- Purpose: keep a motor's stray field away from six Hall sensors, and close the field of the magnet ring that they read. Two go into each robot joint, 2,000 a year.
- Datum: the front face of the sensors' circuit board; heights run forward from it.
- Sensors: they stand round the axis, reach 14.1 mm from it and are 3.15 high.
- Magnet ring: 24 mm across, turning, front face at 2.8.
- Shaft: up to 12 mm across, turning, passes through the middle.
- Motor's end plate: a flat face at 4.0.
- Board: 1 mm thick, with three slots 3.2 x 0.7 mm at 0°, 120° and 240° on a 29.6 mm circle, for soldering. Board posts begin 16.3 mm from the axis.
- No load but its own weight and the robot's shaking.

Only a magnetic metal does both jobs, and 0.4 mm DC01 draws easily into a shallow cup. A laser-cut disc is cupped in one draw; then the 20 mm bore is pierced and the rim trimmed. Tin lets it take solder.

- The cup is 30 mm across, which leaves about 0.5 mm outside the sensors and 1.3 to the posts.
- Its floor lies between 3.4 and 3.8 mm from the board. That clears the sensors by 0.25 mm, the turning ring by 0.6 and the end plate by 0.2.
- The inside bend is 0.8 mm, small enough to miss the sensors' corners.
- Three tabs, 2.4 mm wide, pass through the board and stand 1 mm out behind it for the solder.
- The rest of the rim ends 0.4 mm short of the board. A soldering jig can then set the height, whatever the trimmed edge does.

The part in CadQuery (millimetres):

```python
"""Encoder shield. A steel cup that closes the magnet ring's field behind the Hall sensors and keeps the motor's out.

z = 0 is the front face of the cup's floor, and z runs to the rear; the board's front face, the brief's datum, is at z = SHIELD_H.
"""

from math import cos, radians, sin
import cadquery as cq


def spaced(count, first=0):
    return [first + k * 360 / count for k in range(count)]


POSTS = spaced(3)
SHIELD_D, SHIELD_BORE, SHIELD_T, SHIELD_H, SHIELD_BEND = 30, 20, 0.4, 3.8, 0.8
RIM_GAP = 0.4  # the shield's rim ends short of its board, so that the soldering jig sets its height
TAB_W = 2.4
TAB_L = 2


def polar(pcd, angle):
    return pcd / 2 * cos(radians(angle)), pcd / 2 * sin(radians(angle))


top = SHIELD_H + TAB_L
outer = SHIELD_D / 2
inner = outer - SHIELD_T
bend = SHIELD_BEND + SHIELD_T
shield = (
    cq.Workplane("XZ")
    .moveTo(SHIELD_BORE / 2, 0)
    .lineTo(outer - bend, 0)
    .tangentArcPoint((outer, bend), relative=False)
    .lineTo(outer, top)
    .lineTo(inner, top)
    .lineTo(inner, bend)
    .tangentArcPoint((inner - SHIELD_BEND, SHIELD_T), relative=False)
    .lineTo(SHIELD_BORE / 2, SHIELD_T)
    .close()
    .revolve(360, (0, 0, 0), (0, 1, 0))
)

# the rim, all but three tabs
rim = cq.Workplane("XY").circle(SHIELD_D).extrude(RIM_GAP + TAB_L)
for angle in POSTS:  # side punches along x and y cut the tabs' edges
    punch = 90 * round(angle / 90)
    tab = (
        cq.Workplane("XY")
        .rect(2 * TAB_W, TAB_W * cos(radians(angle - punch)))
        .extrude(RIM_GAP + TAB_L)
        .rotate((0, 0, 0), (0, 0, 1), punch)
        .translate((*polar(SHIELD_D - SHIELD_T, angle), 0))
    )
    rim = rim.cut(tab)

result = shield.cut(rim.translate((0, 0, SHIELD_H - RIM_GAP)))
```
